A vacuum gripper hangs from a robot's tool flange by this spacer. Distances run from the flange face toward the gripper.

Interfaces:
- Flange to ISO 9409-1-50-4-M6: 31.5 mm recess 6 deep, four M6 threads on a 50 circle, a 6 mm dowel at radius 25, outside 63.
- Gripper plate, 68 mm wide: 20 mm bore, four holes for M5 screws on a 50 circle, turned 45° from the M6 ones, and a 4 mm dowel at radius 29, 22.5° clockwise from the 6 mm one as seen from the gripper. These screws come from the gripper's side.

Other needs:
- An ejector with its plug stands 62 mm high on the plate beside the post, and must stay short of the flange face.
- The M6 screws must be reachable with the plate off.
- Load: 235 N with its centre 100 mm from the flange, from any side; twist 34 N m.
- It counts against a 12 kg payload.
- 1,500 a year.

The ejector sets the length: 68 mm leaves 6 mm between its plug and the flange face. Since weight counts, the post is 6061-T6, turned from bar as a spool.

Its ends are 12 mm thick, 63 mm across at the flange and 68 at the plate. Between them a 36 mm waist leaves 1.5 mm beside the M6 screws' 11 mm way. The waist is strong enough: 235 × 88 mm over a modulus of 4,580 mm³ is 4.5 MPa.

Both joints use a 50 mm circle, so the M6 screws lie behind the foot. Four 11 mm holes through the foot let screws and key pass. The M5 threads sit between them, through the full 12 mm.

A spigot at each end centres the joint, 5 mm high in the flange's 6 mm recess and 3 mm in the plate. One dowel at each end fixes the angle.

CAD program (FreeCAD, mm):

```python
"""Tool post."""

import math
import FreeCAD as App
import Part
from FreeCAD import Vector

LEAD = 0.5  # lead-in chamfer of bores and spigots
PLAY = 0.04  # a spigot is this much under its bore
PRESS = 0.02
CLEARANCE = {3: 3.4, 4: 4.5, 5: 5.5, 6: 6.6, 8: 9, 10: 11, 16: 18}
COUNTERBORE = {3: 6.5, 4: 8, 5: 10, 6: 11, 8: 14, 10: 18, 16: 32}


def polar(radius, angle):
    return radius * math.cos(math.radians(angle)), radius * math.sin(math.radians(angle))


def ring(diameter, count, start=0):
    return tuple(polar(diameter / 2, start + 360 * k / count) for k in range(count))


FLANGE_D = 63
FLANGE_RECESS = (31.5, 6)
POST_LENGTH, POST_WAIST, POST_FOOT, POST_COLLAR, POST_SPIGOT = 68, 36, 68, 12, (20, 3)
POST_SCREWS, POST_SCREW_SIZE = ring(50, 4, 45), 6
POST_DOWEL, POST_DOWEL_SIZE = ((25, 0),), 6
SADDLE_SCREWS, SADDLE_SCREW_SIZE = ring(50, 4), 5
SADDLE_DOWEL, SADDLE_DOWEL_SIZE = (polar(29, -22.5),), 4
DOWEL_LENGTH = 12


def turned(points):
    """A profile of (radius, height), revolved about the Z axis."""
    profile = Part.makePolygon([Vector(r, 0, z) for r, z in points + points[:1]])
    return Part.Face(profile).revolve(Vector(0, 0, 0), Vector(0, 0, 1), 360)


def drill(spots, diameter, start, end):
    return [Part.makeCylinder(diameter / 2, end - start, Vector(x, y, start)) for x, y in spots]


def make_tool_post():
    collar, waist, foot, under = FLANGE_D / 2, POST_WAIST / 2, POST_FOOT / 2, POST_LENGTH - POST_COLLAR
    lower, bottom = (FLANGE_RECESS[0] - PLAY) / 2, 1 - FLANGE_RECESS[1]
    upper, top = (POST_SPIGOT[0] - PLAY) / 2, POST_LENGTH + POST_SPIGOT[1]
    post = turned([
        (0, bottom), (lower - LEAD, bottom), (lower, bottom + LEAD), (lower, 0),
        (collar, 0), (collar, POST_COLLAR), (waist, POST_COLLAR),
        (waist, under), (foot, under), (foot, POST_LENGTH),
        (upper, POST_LENGTH), (upper, top - LEAD), (upper - LEAD, top), (0, top),
    ])

    depth = DOWEL_LENGTH / 2 + 1
    holes = drill(POST_SCREWS, CLEARANCE[POST_SCREW_SIZE], -1, POST_COLLAR + 1)
    holes += drill(POST_SCREWS, COUNTERBORE[POST_SCREW_SIZE], under, POST_LENGTH)  # screws and driver pass the foot
    holes += drill(SADDLE_SCREWS, SADDLE_SCREW_SIZE, under, POST_LENGTH + 1)
    # The dowels' reamed holes, with the sliding fit
    holes += drill(POST_DOWEL, POST_DOWEL_SIZE + PRESS, -1, depth)
    holes += drill(SADDLE_DOWEL, SADDLE_DOWEL_SIZE + PRESS, POST_LENGTH - depth, POST_LENGTH + 1)
    return post.cut(holes)


result = make_tool_post()
Part.show(result)
```
